This is the lower half of a tray that a child-sized robot holds out; 1,500 a year, indoors. The datum is the middle of a 7.94 mm cross rod, which carries the tray. A 22.2 mm post rises through the datum, leaning 5 degrees forward.

- The lid is 200 wide, reaches 31 ahead and 113 behind, and rests 10 above the datum. Two screws come down through it, 55 either side, 69 behind, with their seats 3.5 below. Two lid bosses end 1 below, 62 either side and 11.5 ahead.
- Two sonar capsules, 12.6 across and 25 apart, look forward 2 below.
- A floor sensor sits 80 either side, 41 behind and 5.5 below, on two screws 16 apart. It looks 30 degrees from plumb, turned 24 outward.
- At this height the robot's belly begins 120 behind.

The tray carries 1 kg. A leaning child can put 200 N on the front edge before the robot tips.

The leaning child sets the shape. 200 N acts 31 mm ahead of the rod and would tilt the tray about it. So the tub runs down into a tapering collar that meets the post 68 mm lower, where 200 x 31 / 68 = 91 N holds it level. The collar's hole is 22.7 mm, enough to slide down the post.

I mould it in ABS with 2.5 mm walls, drawn downward, with the tub's sides leaning 3 degrees. The rod's holes and the sonar's ports lie across the pull, so slides form them. The rod takes both forces, 220 N together. Half of that on each side wall gives 110 / (7.94 x 2.5) = 5.5 MPa, which ABS bears.

Each floor sensor sits on two posts whose slanted tops aim it, so it needs no bracket. Their screw holes slant too and can't be cored; they are drilled in a jig. The sensors look out through 7 x 10 mm windows cut straight down through the floor.

The model, in CadQuery:

```python
"""Tray. The tub of the tray, which tapers to a collar round the post.

X points to the robot's left, Y backward, Z up. The origin lies on the floor; the brief's datum, the middle of the cross rod, is at (0, -210, 472).
"""

import math
import cadquery as cq

X, Y, Z = cq.Vector(1, 0, 0), cq.Vector(0, 1, 0), cq.Vector(0, 0, 1)
SIDES = (1, -1)  # left, right
WALL = 2.5
RIB_DRAFT = 0.6
CORNER_R = WALL / 2
PAST = 1.0  # bodies start this far behind their parting
BOSS_D, PILOT_D, CLEAR_D = 6.0, 2.3, 3.2  # for 2.9 thread-forming screws
CUP_PILOT = 7.8
WELL_D, WELL_WALL, WELL_FLOOR, NEST = 7.0, 1.6, 2.5, 1.2  # screw wells, in whose ends the bosses nest
NEST_D = BOSS_D + 0.2
SONAR_PITCH = 25
SONAR_PORT_D = 12.8
POST_D = 22.225
POST_LEAN = 5
HAND_Y, HAND_Z, ROD_D = -210, 472, 7.938
TRAY_HALF, TRAY_NOSE, TRAY_TAIL = 100, 241, 97
TRAY_BOW_R, TRAY_NOSE_R, TRAY_TAIL_R = 330, 14, 32
TRAY_FLOOR_Z, TRAY_RIM_Z, TRAY_SONAR_Z = 459, 482, 470
FUNNEL = [(403, 15.5, -219.5, -188.5), (414, 18, -222, -187), (424, 24, -225, -183), (436, 38, -229, -175), (447, 58, -231, -164), (455, 77, -232, -155), (464, 88, -232, -150)]
BASIN_DEPTH = 7
CUP_X = 55
CUP_Y = -141
CUP_DEPTH = 4
CUP_SCREW_SINK = 2.5
TRAY_EDGE_AT, TRAY_EDGE_HEADING, TRAY_EDGE_TILT = (80, -169, 466.5), 24, 30  # the left one's board; degrees from straight ahead, and from plumb
TRAY_EDGE_WINDOW, TRAY_EDGE_POST = (7, 10), (5.4, 8.6)
EDGE_SCREWS = (8, 12)


def tan(degrees):
    return math.tan(math.radians(degrees))


def peg(at, way, d, length, draft=0.0):
    """A round post or hole, d across where it starts, that widens along its way by the draft."""
    if not draft:
        return cq.Solid.makeCylinder(d / 2, length, at, way)
    return cq.Solid.makeCone(d / 2, d / 2 + length * tan(draft), length, at, way)


def flowing(rows):
    """A curve through the rows that never overshoots them, as a function of their first column."""
    stations = [row[0] for row in rows]
    rates = [[(b - a) / (q[0] - p[0]) for a, b in zip(p[1:], q[1:])] for p, q in zip(rows, rows[1:])]
    slopes = [rates[0], *([2 * a * b / (a + b) if a * b > 0 else 0 for a, b in zip(p, q)] for p, q in zip(rates, rates[1:])), rates[-1]]

    def at(station):
        k = min(max(sum(s <= station for s in stations) - 1, 0), len(rows) - 2)
        h = stations[k + 1] - stations[k]
        t = min(max((station - stations[k]) / h, 0), 1)
        return [(1 + 2 * t) * (1 - t) ** 2 * a + t * (1 - t) ** 2 * h * p + t * t * (3 - 2 * t) * b + t * t * (t - 1) * h * q
                for a, b, p, q in zip(rows[k][1:], rows[k + 1][1:], slopes[k], slopes[k + 1])]

    return at


def oval(a, b):
    turns = [k * math.pi / 12 for k in range(24)]
    points = [cq.Vector(a * math.cos(t), b * math.sin(t), 0) for t in turns]
    return cq.Wire.assembleEdges([cq.Edge.makeSpline(points, periodic=True, parameters=list(range(25)))])


def bowed_plan(half, nose, tail, bow_r, nose_r, tail_r, inset=0.0):
    """A plan with a bowed front at y = -nose, a straight back at y = tail and round corners."""
    half, nose, tail, bow_r = half - inset, nose - inset, tail - inset, bow_r - inset
    corner = -nose + bow_r - math.sqrt(bow_r**2 - half**2)
    return (
        cq.Sketch()
        .arc((-half, corner), (0, -nose), (half, corner))
        .segment((half, corner), (half, tail))
        .segment((half, tail), (-half, tail))
        .segment((-half, tail), (-half, corner))
        .assemble()
        .reset().vertices("<Y").fillet(nose_r - inset)
        .reset().vertices(">Y").fillet(tail_r - inset)
        .reset()
    )


def post_at(z):
    """The point of the post's axis at that height."""
    return cq.Vector(0, HAND_Y + (HAND_Z - z) * tan(POST_LEAN), z)


def tray_plan(inset=0.0):
    return bowed_plan(TRAY_HALF, TRAY_NOSE, -TRAY_TAIL, TRAY_BOW_R, TRAY_NOSE_R, TRAY_TAIL_R, inset)


def tray_form(inset):
    curve, count = flowing([(z, half, -front, back) for z, half, front, back in FUNNEL]), 12
    bottom, top = FUNNEL[0][0] + inset, TRAY_FLOOR_Z + 1 + inset
    tub = (
        cq.Workplane(cq.Plane(origin=(0, 0, TRAY_RIM_Z + PAST + inset), xDir=(-1, 0, 0), normal=(0, 0, -1)))
        .placeSketch(tray_plan(1 + inset - inset * tan(3)))
        .extrude(TRAY_RIM_Z + PAST - TRAY_FLOOR_Z, taper=3)
        .faces("<Z").edges().fillet(4.5 - inset)
    )
    sections = []
    for k in range(count + 1):
        z = bottom + (top - bottom) * k / count
        half, front, back = (min(curve(z + inset * j / 8)[i] - inset * math.sqrt(1 - (j / 8) ** 2) for j in range(-8, 9)) for i in range(3))
        sections.append(oval(half, (back + front) / 2).moved(cq.Location((0, (back - front) / 2, z))))
    return tub.union(cq.Workplane(obj=cq.Solid.makeLoft(sections)))


def blended_tray(inset):
    """The collar runs into the tub with a radius."""
    form = tray_form(inset)
    floor = form.faces("|Z").faces(">Z[1]").val()
    return form.newObject(floor.innerWires()[0].Edges()).fillet(CORNER_R + inset)


def boss(at, way, d=BOSS_D, length=100):
    return peg(at, way, d, length, RIB_DRAFT)


def pilot(at, way, depth, d=PILOT_D):
    """The cored hole of a boss, which runs into the wall."""
    return peg(at - way, way, d + 0.1, depth + 1, -RIB_DRAFT)


def well(at, way, d=WELL_D, nest=NEST):
    """The tube of a screw well. at is the face that meets the boss, way the way in which the screw points."""
    return peg(at + way * nest, way * -1, d + 2 * WELL_WALL, 120, RIB_DRAFT)


def well_holes(at, way, d=WELL_D, clear=CLEAR_D, nest=NEST, nest_d=NEST_D):
    return [
        peg(at - way * WELL_FLOOR, way * -1, d, 160, RIB_DRAFT),
        peg(at + way * 0.5, way * -1, clear, WELL_FLOOR + 1),
        peg(at, way, nest_d, nest + 1),
    ]


TRAY_TOP_Z = TRAY_RIM_Z + WALL
BASIN_Z = TRAY_TOP_Z - BASIN_DEPTH
CUP_JOINTS = [cq.Vector(hand * CUP_X, CUP_Y, BASIN_Z - CUP_DEPTH - CUP_SCREW_SINK - WALL) for hand in SIDES]
TRAY_JOINTS = [cq.Vector(hand * 62, HAND_Y - 11.5, TRAY_RIM_Z - 11) for hand in SIDES]
TRAY_EDGE_SENSORS = [
    cq.Location((hand * TRAY_EDGE_AT[0], *TRAY_EDGE_AT[1:]))
    * cq.Location((0, 0, 0), (0, 0, 1), hand * TRAY_EDGE_HEADING)
    * cq.Location((0, 0, 0), (1, 0, 0), -TRAY_EDGE_TILT)
    for hand in SIDES
]
TRAY_EDGE_PILOTS = [cq.Plane(at * cq.Location((end * EDGE_SCREWS[0], 0, 0))) for at in TRAY_EDGE_SENSORS for end in SIDES]
TRAY_EDGE_PILOT = 5.4


def tray_edge_post(seat):
    """Two posts with slanted tops aim each floor-edge sensor; they are drilled in a jig."""
    (w, h), length = TRAY_EDGE_POST, 12
    grow = length * tan(RIB_DRAFT)
    top = seat.origin - seat.zDir * (TRAY_EDGE_PILOT / 2) + Z * 7
    above = cq.Workplane(seat).rect(60, 60).extrude(60)
    return (
        cq.Workplane(cq.Plane(origin=top, xDir=seat.xDir, normal=seat.xDir.cross(Z * -1)))
        .wedge(w, length, h, -grow, -grow, w + grow, h + grow, centered=(True, False, True))
        .cut(above)
    )


def tray_edge_window(seat):
    through = seat.origin - seat.zDir * ((seat.origin.z - TRAY_FLOOR_Z - WALL / 2) / seat.zDir.z)
    return (
        cq.Workplane(cq.Plane(origin=through + Z * WALL, xDir=seat.xDir, normal=(0, 0, -1)))
        .rect(*TRAY_EDGE_WINDOW)
        .extrude(2 * WALL)
    )


def drilled(seat, d, depth):
    """A blind hole that ends in the drill's point."""
    return (
        cq.Workplane(cq.Plane(origin=seat.origin, xDir=seat.xDir, normal=seat.yDir))
        .polyline([(0, -1), (d / 2, -1), (d / 2, depth), (0, depth + d / 2 * tan(31))])
        .close()
        .revolve(360, (0, 0), (0, 1))
    )


# The bosses, wells and posts inside stop at the wall
room = blended_tray(WALL).faces("<Z").edges().fillet(CORNER_R)
for at in CUP_JOINTS:
    room = room.cut(boss(at, Z * -1))
for at in TRAY_JOINTS:
    room = room.cut(well(at, Z))
for seat in TRAY_EDGE_PILOTS:
    room = room.cut(tray_edge_post(seat))

past_rim = cq.Workplane(origin=(0, -170, TRAY_RIM_Z)).rect(400, 400).extrude(20)
tray = blended_tray(0).cut(room).cut(past_rim)

for at in CUP_JOINTS:
    tray = tray.cut(pilot(at, Z * -1, CUP_PILOT))
for at in TRAY_JOINTS:
    for hole in well_holes(at, Z):
        tray = tray.cut(hole)

tray = tray.cut(peg(post_at(FUNNEL[0][0] + WALL / 2) - Z * 3, Z, POST_D + 0.45, 6))

for hand in SIDES:
    sonar_port = peg(cq.Vector(hand * SONAR_PITCH / 2, -TRAY_NOSE + 5.5, TRAY_SONAR_Z), Y * -1, SONAR_PORT_D, 60)
    rod_port = peg(cq.Vector(hand * (TRAY_HALF - 6), HAND_Y, HAND_Z), X * hand, ROD_D + 0.1, 60)
    tray = tray.cut(sonar_port).cut(rod_port)

for sensor in TRAY_EDGE_SENSORS:
    tray = tray.cut(tray_edge_window(cq.Plane(sensor)))
for seat in TRAY_EDGE_PILOTS:
    tray = tray.cut(drilled(seat, PILOT_D, TRAY_EDGE_PILOT))

result = tray
```
